Job: keep two ball bearings apart inside the hub of a track idler, so that a side push on one inner ring passes to the other and not through the balls.

- Axle: 25 mm diameter, standing still.
- Bearings: 6305-2RS, with their facing sides 70 mm apart. The inner rings are 36.6 mm over their shoulders.
- The hub's bore between the bearings is 52 mm and turns with the wheel.
- The load is axial only, from the belt's guide lugs when the machine steers.
- The space is closed by the bearing seals.
- Yearly need: 80.

Only the length is critical. It is 70 mm, equal to the distance between the bearing seats in the hub, so the inner and outer rings line up and the balls carry no preload. The ends are therefore faced after parting off.

The 26 mm bore slides freely over the 25 mm axle. The 32 mm outside diameter stays within the 36.6 mm inner ring, so the tube cannot rub on a seal or an outer ring, and it clears the turning hub by 10 mm all round. A 3 mm wall gives 273 mm² of steel, ample for a side push.

Drawn S235 tube leaves only the two ends to machine. An oil film is enough protection in the sealed space.

CAD program (FreeCAD, mm):

```python
"""Idler distance tube."""

import FreeCAD as App
import Part
from FreeCAD import Vector

IDLER_BEARING_W = 17
SPACER_L = 5
SPACER_D, SPACER_BORE = 32, 26  # rings outside the bearings and the tube between them
FORK_T = 10
FORK_W = 135
IDLER_HUB_L = FORK_W - 2 * FORK_T - 2 * SPACER_L - 1

inside = SPACER_BORE
outside = SPACER_D
z0 = 0
z1 = IDLER_HUB_L - 2 * IDLER_BEARING_W

tube = Part.makeCylinder(outside / 2, z1 - z0, Vector(0, 0, z0))
bore = Part.makeCylinder(inside / 2, z1 - z0, Vector(0, 0, z0))

result = tube.cut(bore)
Part.show(result)
```
